- The moving member of a cargo hook. It holds the sling ring, and drops it on command.
- Datum: its pivot, a fixed 12 mm pin; x toward the free end, y up.
- It swings between two plates 24.4 mm apart.
- The ring, of 20 mm bar, hangs at x = 32 and pulls down with up to 4.45 kN.
- The free end rests on a half-round shaft of 12 mm diameter, centred at (94, 0). The load must not be able to turn this shaft. A spring holds it shut, with its flat facing down and 25° toward the pivot; seen with x to the right, it opens clockwise.
- When the shaft turns 65°, the beam must fall 95°, until the ring slides off.
- Pushed up by hand, it must latch again by itself.
- Shut, it stops against an 8 mm pin at (71.6, 25.3), after 1° of overtravel. Open, it stops against another at (−21.5, −16.2).
- Outdoors, with grit and dry contacts. 24 a year.

Ring and shaft both rub on this part under load, so I mill it from 42CrMo4 and harden it to 46 HRC. The pivot bore is ground to 12.1 mm.

At 24 mm thick it has 0.4 mm of side clearance in all. The ring lies in a rounded hollow, 13 mm in radius, where the beam is still about 23 mm deep. The moment there is 4,450 × 32 × 62 / 94 = 94 N m, which gives 46 MPa.

The ring is curved, so it bears on just the hollow's two edges at the side faces. Sharp edges would notch it, so both are rounded to 3 mm. The rounding runs on round the whole outline except the tip's end face, so the ring slides off along rounded edges too. It leaves 18 mm of the tip's width to rest on the shaft. The 1.75 kN there gives a contact pressure of about 770 MPa, which steel of 46 HRC bears.

The underside of the tip slopes at 30° and touches the shaft's round. The contact force therefore points through the shaft's centre and has no lever to turn it. The tip ends 2 mm short of that centre, so the shaft's flat can clear it.

The end face leans back by 20°. Pushed up, it works as a cam that turns the shaft aside until the tip has passed. The flat top meets the stop pin.

The part in FreeCAD (millimetres):

```python
"""Load beam. The origin is its pivot; the ring lies in the hollow of its back. Its tip rests on the sear's round, and so can't turn it; pushed shut, its end cams the sear aside."""

import math
import FreeCAD as App
import Part
from FreeCAD import Vector


def cos(degrees):
    return math.cos(math.radians(degrees))


PIN_D = 12
CARDAN_W = 24
THROAT = 13
HOOK_PIVOT = (-32, -92)
SEAR_AT = (62, -92)
SEAR_D = 12
SEAR_PLAY = 0.04
BEAM_PLAY = 0.1
HOOK_BOSS_R = 16
HOOK_BACK = 20
HOOK_SEAT = 4
TIP_SHORT = 2
TIP_SLOPE = 30
TIP_CAM = 20
RING_ROUND = 3


def outline(corners):
    """Edges from the first corner to the last, through corners (x, y) or (x, y, radius)."""
    runs = []
    for before, corner, after in zip(corners[-1:] + corners[:-1], corners, corners[1:] + corners[:1]):
        here, radius = Vector(corner[0], corner[1], 0), corner[2] if len(corner) > 2 else 0
        if not radius:
            runs.append([here])
            continue
        back, on = ((Vector(other[0], other[1], 0) - here).normalize() for other in (before, after))
        half = math.acos(back.dot(on)) / 2
        reach = radius / math.tan(half)
        runs.append([here + back * reach, here + (back + on).normalize() * (radius / math.sin(half) - radius), here + on * reach])
    edges = []
    for run, following in zip(runs, runs[1:]):
        if len(run) == 3:
            edges.append(Part.Arc(*run).toShape())
        edges.append(Part.LineSegment(run[-1], following[0]).toShape())
    return edges


slope, seat, tip = math.tan(math.radians(TIP_SLOPE)), -HOOK_PIVOT[0], SEAR_AT[0] - HOOK_PIVOT[0] - TIP_SHORT
rest = (SEAR_D - SEAR_PLAY) / 2 / cos(TIP_SLOPE) - TIP_SHORT * slope
corners = [(0, -HOOK_BOSS_R), (tip - (rest + HOOK_BOSS_R) / slope, -HOOK_BOSS_R, 20), (tip, rest), (tip - (HOOK_BACK - rest) * math.tan(math.radians(TIP_CAM)), HOOK_BACK),
           (seat + 20, HOOK_BACK, 8), (seat, HOOK_SEAT, THROAT), (seat - 18, HOOK_BOSS_R, 8), (0, HOOK_BOSS_R)]
boss = Part.Arc(Vector(0, HOOK_BOSS_R, 0), Vector(-HOOK_BOSS_R, 0, 0), Vector(0, -HOOK_BOSS_R, 0)).toShape()

beam = Part.Face(Part.Wire(outline(corners) + [boss])).extrude(Vector(0, 0, CARDAN_W))
rims = sorted([e for e in beam.Edges if e.BoundBox.ZLength < 1], key=lambda e: e.CenterOfMass.x)
beam = beam.makeFillet(RING_ROUND, rims[:-2])  # the curved ring bears on the side faces' edges; only the tip's end stays sharp
beam = beam.cut(Part.makeCylinder((PIN_D + BEAM_PLAY) / 2, CARDAN_W))

result = beam
Part.show(result)
```
